Please design the soft seal of a 3 inch knife gate valve. A flat steel gate slides across it and must shut drop-tight against 10.3 bar of watery, gritty stock at up to 50 °C.

Datum: the face of the steel retainer on which the gate finally rests. The seal's groove is 4.0 mm deep from there. Its inner wall is the retainer, 67 mm across; its outer wall, which starts 0.8 mm down, is 75 mm across. The last 2.0 mm of depth widens to 79 mm under a metal lip. The gate's face may stand anywhere from 0 to 0.4 mm off the datum, and the lead-in on its edge is 1.5 mm deep.

Fitters must be able to change the seal by hand, so glue is ruled out. Quantity: 1,500 a year.

The gate can stand 0.4 mm away, so the seal has to reach well past the retainer. I make it 5 mm high, which leaves 1 mm proud. The gate then squeezes it by 0.6 to 1.0 mm, or 12 to 20 per cent, and its 1.5 mm lead-in still clears the bead.

Rubber hardly changes volume, so the groove must not be full. The bead is 3 mm wide at its root in the 4 mm groove and tapers by 13° a side to a 1 mm tip radius. The free space takes the bulge.

A flat foot, 2 mm thick and 78.4 mm across, reaches 1.7 mm under the lip and holds the ring without glue. The retainer stops it from moving inward.

Nitrile suits water at 50 °C and wears well. The ring is pressed in a two-plate mould that parts at the flat back, so there is no flash where it seals.

The model, in CadQuery:

```python
"""Seat rubber. A tapered bead on a foot, whose flat back lies on z = 0."""

from math import cos, radians, sin, tan
import cadquery as cq

SEAT_R = 33.5
SEAT_H = 5
BEAD_R = 1
BEAD_TAPER = 13
TOE_R, TOE_T, TOE_PLAY = 39.5, 2, 0.3  # its foot and the groove for it

apex = SEAT_H - BEAD_R + BEAD_R / sin(radians(BEAD_TAPER))
half = (apex - TOE_T) * tan(radians(BEAD_TAPER))
bead_x = SEAT_R + half
round_x = BEAD_R * cos(radians(BEAD_TAPER))
round_z = SEAT_H - BEAD_R + BEAD_R * sin(radians(BEAD_TAPER))

result = (
    cq.Workplane("XZ")
    .moveTo(SEAT_R, 0)
    .lineTo(TOE_R - TOE_PLAY, 0)
    .lineTo(TOE_R - TOE_PLAY, TOE_T)
    .lineTo(SEAT_R + 2 * half, TOE_T)
    .lineTo(bead_x + round_x, round_z)
    .threePointArc((bead_x, SEAT_H), (bead_x - round_x, round_z))
    .lineTo(SEAT_R, TOE_T)
    .close()
    .revolve(360, (0, 0, 0), (0, 1, 0))
)
```
